Base of a centring drive that closes two bars on a landed drone. Two per dock, 400 a year.

- Datum: middle of the rail's mounting face; heights from the top of the frame tube below, in mm.
- Frame: two M5 threads, 150 either side of the middle, 13 behind the face. Allow 1.5 each way for lining up.
- Profile rail 12 x 420, height 68, M3 holes 25 apart. Its carriages are 27 wide and 45.4 long, and their middles run from 25 to 175 either side.
- Screw of 8 diameter: height 34, 25 in front of the face. It comes with its motor and both nuts on it, and the nuts cannot come off.
- Motor NEMA 17 at one end, the switch's end in one drive and the opposite end in the other: pilot 22, holes 31 square. The tail bearing's holder has the same holes. Inner end faces 396 apart.
- At height 34: a buffer with M4 stud at 0, a cable at 125, a switch at 165 with two M3 holes 18 apart.
- 100 N peak a bar. Damp air.

Rail, motor and tail bearing must agree with each other, so one folded piece carries all three. It is 3 mm galvanised steel, laser cut and bent: thick enough for M3 threads, and needing no paint.

The end flanges hold motor and tail holder. The screw arrives with its nuts captive and cannot be threaded through holes, so each flange has a 10 mm slot from its free edge into the 22.3 mm pilot bore. The 8 mm screw drops in sideways.

The flanges end at height 53.5, below the rail's lower edge at 62, so the rail can run out over both ends. Flanges up to 57 would clear the rail too, but not the carriages, which reach down to 54.5: parked, they end 197.7 from the middle, only 0.3 short of the flanges' inner faces, and the scatter of folding can use that up. A height of 53.5 clears the carriages by 1 and leaves 2.3 above the motor's holes. Every second rail hole is used, eight M3 screws in all.

Two feet, 40 mm wide, fold backward onto the frame tube. Their 8 mm holes give an M5 screw the 1.5 mm each way that lining up needs. A clinch nut takes the buffer, and a 12 mm hole takes the cable's grommet.

The part in OpenSCAD (millimetres):

```openscad
/* Module base. Its end flanges are slotted: the left and right hand screw comes with both nuts on it, and is never passed through them.

x runs along the rail from its middle, y up, z forward from the rail's mounting face. The frame tube's top lies at y = 460. */

$fn = 96;
eps = 0.01;

SIDES = [-1, 1];  // left, right
CLEAR_3 = 3.4;  // clearance hole
CLINCH_4 = 5.4;  // self-clinching nut's hole
SMALL_GROMMET_HOLE = 12;
ADJUSTING_HOLE = 8;
TUBE_DEEP = 40;
FRAME_W = 263;
TOP_Z = 440;
TOP_TOP = TOP_Z + TUBE_DEEP / 2;
FIELD_POST_W = 150;
MODULE_OFF = 250;  // two like modules
MODULE_HALF = 198;
MODULE_THICK = 3;
MODULE_TOP = 544;
MODULE_END_TOP = 513.5;  // the end flanges stay 1 below the carriages; the screw drops into them sideways
MODULE_END_SLOT = 10;
CENTRING_RAIL_Z = 528;
CENTRING_SCREW_Z = 494;
CARRIAGE_PARK = 175;
CARRIER_THICK = 6;
NUT_BLOCK = [20, 34, 12];
NEMA_FACE = 42;
NEMA_HOLES = 31;
NEMA_PILOT = 22;
SWITCH_HOLES = [-9, 9];
RAIL_PITCH = 25;  // miniature rail, size 12: hole pitch, carriage top
CARRIER_Z = 13;
MODULE_LEAD_X = 125;

NUT_Z = CARRIER_Z + CARRIER_THICK;
SCREW_OFF = NUT_Z + NUT_BLOCK[2] / 2;

t = MODULE_THICK;
flat = MODULE_HALF - MODULE_THICK;
low = TOP_TOP + 2 * MODULE_THICK;

function rail_screws(length) =
    let (half = floor((length - 10) / (2 * RAIL_PITCH)))
    [for (k = [-half : 2 : half]) k * RAIL_PITCH];

// A hole down from the origin.
module bore(diameter, depth) {
    translate([0, 0, -depth - eps])
        cylinder(d = diameter, h = depth + 2 * eps);
}

// A bend and its flat. The origin lies on the inner face at the sheet's edge,
// x outward and z toward the bend. The profile laps one thickness into the sheet.
module flange(width, length, thick, radius) {
    step = 360 / $fn;
    outer = radius + thick;
    rotate([90, 0, 0])
        linear_extrude(width, center = true)
            polygon(concat(
                [[-thick, -thick]],
                [for (a = [0 : step : 90]) [outer * sin(a), radius - outer * cos(a)]],
                [[outer, radius + length], [radius, radius + length]],
                [for (a = [90 : -step : 0]) [radius * sin(a), radius - radius * cos(a)]],
                [[-thick, 0]]
            ));
}

// Inside each end flange, z facing the middle and x forward.
module module_ends() {
    for (s = SIDES)
        translate([s * MODULE_HALF, CENTRING_SCREW_Z, SCREW_OFF])
            rotate([0, -90, s > 0 ? 0 : 180])
                children();
}

difference() {
    union() {
        translate([-flat, low, -t])
            cube([2 * flat, MODULE_TOP - low, t]);
        for (s = SIDES) {
            translate([s * flat, (low + 2 + MODULE_END_TOP) / 2, 0])
                rotate([0, 0, s > 0 ? 0 : 180])
                    flange(MODULE_END_TOP - low - 2, 43, t, t);
            translate([s * FIELD_POST_W, low, -t])
                rotate([180, 0, -90])
                    flange(40, 14, t, t);
        }
    }

    for (x = rail_screws(2 * MODULE_HALF))
        translate([x, CENTRING_RAIL_Z, 0])
            bore(3, t);
    for (u = SWITCH_HOLES)
        translate([CARRIAGE_PARK - 10 + u, CENTRING_SCREW_Z, 0])
            bore(3, t);
    translate([0, CENTRING_SCREW_Z, 0])
        bore(CLINCH_4, t);
    translate([MODULE_LEAD_X, CENTRING_SCREW_Z, 0])
        bore(SMALL_GROMMET_HOLE, t);

    for (s = SIDES)
        translate([s * FIELD_POST_W, TOP_TOP + MODULE_THICK, MODULE_OFF - FRAME_W])
            rotate([-90, 0, 0])
                bore(ADJUSTING_HOLE, t);

    module_ends() {
        bore(NEMA_PILOT + 0.3, t);
        translate([0, -MODULE_END_SLOT / 2, -t - eps])
            cube([NEMA_FACE, MODULE_END_SLOT, t + 2 * eps]);
        for (u = SIDES, v = SIDES)
            translate([u * NEMA_HOLES / 2, v * NEMA_HOLES / 2, 0])
                bore(CLEAR_3, t);
    }
}
```
